Two motor barrels in the wrist of a desktop arm are open at the back, and each needs a lid: 200 a year. The barrel has a recess, Ø65.3 and 3 mm deep, with two M3 threads in its floor, 55 mm apart across the centre and 4 mm deep.

The lid should end flush, as the arm folds close to itself. A Ø4 cable runs down over the outside, parallel to the line of the screws, and must be held at the lid's centre with a 2.5 × 1 mm cable tie. There is free room behind the lid for the tie. The only load is a tug on that cable. Technicians take the lid off to reach the electronics.

A flat disc does this: Ø65 × 3, which drops into the recess with 0.15 mm all round and ends flush. It is printed in PLA, outside face on the bed, without supports. Both edges are chamfered by 0.4, so it goes in easily.

The two M3 holes are countersunk, because any other head would stand proud. An M3 × 6 screw leaves 3 mm in the thread.

For the cable I cut two slots, 1.8 × 3.6, at the centre. They leave a bridge 4 mm wide, as wide as the cable, and the tie goes round both. A raised saddle would do the same but spoil the flat face for printing. The full 3 mm thickness of the bridge takes a tug on the cable.

CAD program (FreeCAD, mm):

```python
"""Housing cap. Its inside face lies on z = 0 and its outside face is up, so turn it over to print."""

import FreeCAD as App
import Part
from FreeCAD import Vector

LEAD_IN = 0.4
M3_HOLE = 3.4
M3_SINK = 6.8
BUS_D = 4
TIE_SLOT = (1.8, 3.6)
CAP_D = 65
CAP_T = 3
CAP_SCREWS = 55
CAP_AT = [(0, CAP_SCREWS / 2), (0, -CAP_SCREWS / 2)]

cap = Part.makeCylinder(CAP_D / 2, CAP_T)
cap = cap.makeChamfer(LEAD_IN, [e for e in cap.Edges if isinstance(e.Curve, Part.Circle)])

sink_depth = (M3_SINK - M3_HOLE) / 2  # 90 degree countersink
for x, y in CAP_AT:
    cap = cap.cut(Part.makeCylinder(M3_HOLE / 2, CAP_T, Vector(x, y, 0)))
    cap = cap.cut(Part.makeCone(M3_HOLE / 2, M3_SINK / 2, sink_depth, Vector(x, y, CAP_T - sink_depth)))

for side in (-1, 1):
    x = side * (BUS_D + TIE_SLOT[0]) / 2
    corner = Vector(x - TIE_SLOT[0] / 2, -TIE_SLOT[1] / 2, 0)
    cap = cap.cut(Part.makeBox(*TIE_SLOT, CAP_T, corner))

result = cap
Part.show(result)
```
